Under the top plate of a lifting mast hang chain pulleys, each on a 25 mm pin between two lugs, and this is the design of one lug. With the pin's axis as datum, the plate's underside is 72 mm above, and the lugs' inner faces stand 46.4 mm apart; both holes must line up closely enough for one straight pin, which must not turn or rattle. The chains pull down with 8.6 kN on each lug, and the yearly need is 600.

The load is a straight pull into the top plate, so a flat lug welded to it is enough. It is laser-cut from 12 mm S355, 74 mm wide at the weld and 52 mm at the foot, which ends 28 mm below the pin in 22 mm corner radii. Beside the hole 33 mm of width is left, and 8.6 kN over 33 × 12 mm is 22 MPa.

Welding would pull two finished holes out of line. The 25 mm hole is therefore drilled and reamed through both lugs once they are on the plate. Chamfers of 0.5 mm at both faces let the pin start.

An M6 hole runs up through the foot's edge to the pin. A grub screw in it grips the pin, so that it can't turn, or rattle when the chains are slack.

CAD program (build123d, mm):

```python
"""Pulley lug, drawn lying flat: the origin is on the pin's axis at one face, Y points to the top plate, and Z (UP) runs along the pin."""

from build123d import *

UP = (0, 0, 1)
DOWN = (0, 0, -1)
LEFT = (0, 1, 0)
LEAD_IN = 0.5
PIN_D = 25
CUT = Mode.SUBTRACT


def across(half):
    """Corners on one side of the second axis, with their mirror images."""
    return half + [(-u, v) for u, v in half[::-1]]


def rod(d, start, way, length, mode=Mode.ADD):
    with Locations(Plane(start, z_dir=way)):
        Cylinder(d / 2, length, align=(Align.CENTER, Align.CENTER, Align.MIN), mode=mode)


def holes(d, centres):
    with Locations(*centres):
        Circle(d / 2, mode=CUT)


def counter_clockwise(corners):
    area = sum(a[0] * b[1] - a[1] * b[0] for a, b in zip(corners, [*corners[1:], corners[0]]))
    return corners if area > 0 else corners[::-1]


def outline(corners, mode=Mode.ADD):
    return Polygon(*counter_clockwise(corners), align=None, mode=mode)


def lead_in(d, mouth, way):
    """Chamfers the mouth of a hole."""
    with Locations(Plane(mouth, z_dir=way)):
        Cone(d / 2 + LEAD_IN, d / 2, LEAD_IN, align=(Align.CENTER, Align.CENTER, Align.MIN), mode=CUT)


def lead_ins(d, centres, t):
    """Chamfers both mouths of holes through a plate."""
    for at in centres:
        lead_in(d, (*at, 0), UP)
        lead_in(d, (*at, t), DOWN)


INNER_TOP = 1335
PULLEY_Z = INNER_TOP - 72
LUG_T = 12
LUG_R = 28

with BuildPart() as lug:
    with BuildSketch():
        outline(across([(37, INNER_TOP - PULLEY_Z), (26, -LUG_R)]))
        fillet(vertices().group_by(Axis.Y)[0], 22)
        holes(PIN_D, [(0, 0)])
    extrude(amount=LUG_T)
    lead_ins(PIN_D, [(0, 0)], LUG_T)
    rod(6, (0, -LUG_R, LUG_T / 2), LEFT, LUG_R, CUT)

result = lug.part
```
